Design the sliding tray for a drone's 1.9 kg battery, 240 mm long and 66 mm wide. Datum: the middle of the battery's front end, on its underside; distances run aft.

- Side rails: groove walls 39.5 mm from the centre, groove 2.75 mm high beside the battery and flared to 13 mm at the rear mouth, lips inward to 36.6 mm. The tray must find them by itself.
- End blocks: 2.2 mm screws 12 mm each side, at -7 and 252 mm. The front block ends at -12 mm.
- Two straps, 20 mm wide, round battery and tray at 60 and 180 mm.
- Stop under the tray: a 7.4 mm peg at 134 mm.
- Latch: screws on the centreline at 398 and 411 mm. From 418 mm aft its 12 mm wide arm lies at tray level and flexes.
- Handle: screws 34 mm each side, at 495 and 510 mm. It only slides the tray; the battery is lifted out by hand.
- Loads: 109 N down on landing, 60 N along for the plug.
- Must not conduct. 60 a year.

Everything here lies in one plane, so I rout the tray from 2 mm phenolic laminate. It insulates, is lighter than aluminium sheet, and leaves 0.75 mm of play in the groove.

The tray is 78 mm wide, 0.5 mm clear at each side. Its front corners taper by 6 mm over 20 mm to find the rails sideways; the rails' flared mouths guide it in height.

The battery's edges lie 33 mm from the centre and the rail lips begin at 36.6 mm. The landing load thus reaches the rails over a very short lever, and the middle can be opened with five windows, 46 mm wide.

Two of these windows lie behind the battery, where the tray only passes on the handle's push and pull. It can't carry the battery by the handle: held level, 18.6 N at 267 mm from the end of the last window gives 5.0 N m, or about 230 MPa in the two strips of 16 x 2 mm. The laminate breaks at roughly 100 to 150 MPa. Carry the battery with a hand under it.

Strap slots are 28 x 7 mm, which leaves 4 mm to the tray's edge. A 14 mm slot from 416 mm to the tail gives the latch arm 1 mm each side. The tail ends at 515 mm, 5 mm behind the last handle screws.

CAD program (build123d, mm):

```python
"""Battery tray. The origin is the drone's middle, 160 mm aft of the battery's front end; y runs aft, and z = 0 is the tray's underside, 2 mm below the battery."""

from build123d import *

STATION = 335  # arms before and behind the middle
SIDES = (1, -1)
CLEAR = {2: 2.4, 2.2: 2.6, 2.5: 2.9, 3: 3.4, 4: 4.5, 6: 6.6}  # clearance holes by screw size
BULK_T = 22
BULK_Y = STATION - BULK_T / 2  # the bulkheads' inner faces
BATTERY_SIZE = (66, 240, 60)
BATTERY_Y = -40
BATTERY_FRONT, BATTERY_BACK = BATTERY_Y - BATTERY_SIZE[1] / 2, BATTERY_Y + BATTERY_SIZE[1] / 2
TRAY_T = 2
TRAY_W = 39
TRAY_END = 355
TRAY_NOSE = (6, 20)
TRAY_WINDOW_W, TRAY_WINDOWS = 46, ((-124, 62), (-62, 50), (36, 84), (139, 68), (204, 46))  # y, length
BUFFER_GAP = 7
CHOCK_SIZE, CHOCK_SCREW_X, CHOCK_GAP = (56, 10, 16), 12, 2
CHOCK_Y = (BATTERY_FRONT - CHOCK_GAP - CHOCK_SIZE[1] / 2, BATTERY_BACK + BUFFER_GAP + CHOCK_SIZE[1] / 2)
STRAP_Y = (BATTERY_Y - 60, BATTERY_Y + 60)
STRAP_SLOT = (28, 7)
STRAP_SLOT_X = 31.5
DRAW = 340
STOP_SIZE = (14, 20)
STOP_PEG = 8
LATCH_W = 12
LATCH_ROOT = (234, 256)
HANDLE_W = 37
HANDLE_Y = (330, 424)
HANDLE_LEG = 6


def outline(corners, plane=Plane.XY):
    """A polygon of corners (u, v) or (u, v, radius)."""
    face = Face(Wire.make_polygon([(u, v, 0) for u, v, *_ in corners]))
    for u, v, *radius in corners:
        if radius and radius[0]:
            face = face.fillet_2d(radius[0], [face.vertices().sort_by_distance((u, v, 0))[0]])
    return plane * (face if face.normal_at().Z > 0 else -face)


def both_sides(half):
    """A right half of corners, and its mirror image."""
    return [*half, *((-u, *rest) for u, *rest in reversed(half))]


CHOCK_SCREWS = [(s * CHOCK_SCREW_X, y) for y in CHOCK_Y for s in SIDES]
HANDLE_SCREWS = [(s * (HANDLE_W - HANDLE_LEG / 2), y) for s in SIDES for y in (HANDLE_Y[0] + 5, TRAY_END - 5)]
LATCH_SCREWS = [(0, LATCH_ROOT[0] + 4), (0, LATCH_ROOT[1] - 5)]
STOP_PEG_Y = BULK_Y - DRAW - STOP_SIZE[1] / 2


def tray_outline():
    """Its edges run in the guides, its tapered nose finds them, and the latch lies in the slot of its tail."""
    front, slot = CHOCK_Y[0] - CHOCK_SIZE[1] / 2, LATCH_W / 2 + 1
    return outline(both_sides([(TRAY_W - TRAY_NOSE[0], front, 2), (TRAY_W, front + TRAY_NOSE[1]), (TRAY_W, TRAY_END, 2), (slot, TRAY_END, 2), (slot, LATCH_ROOT[1], 4)]))


def tray_windows():
    with BuildSketch() as windows:
        for y, length in TRAY_WINDOWS:
            with Locations((0, y)):
                RectangleRounded(TRAY_WINDOW_W, length, 8)
        with Locations(*((s * STRAP_SLOT_X, y) for s in SIDES for y in STRAP_Y)):
            SlotOverall(*STRAP_SLOT, rotation=90)
        with Locations((0, STOP_PEG_Y)):
            Circle(STOP_PEG / 2)
    return windows.sketch


with BuildPart() as tray:
    extrude(tray_outline(), TRAY_T)
    extrude(tray_windows(), TRAY_T, mode=Mode.SUBTRACT)
    with Locations(*CHOCK_SCREWS, *HANDLE_SCREWS, *LATCH_SCREWS):
        Hole(CLEAR[2.2] / 2)

result = tray.part
```
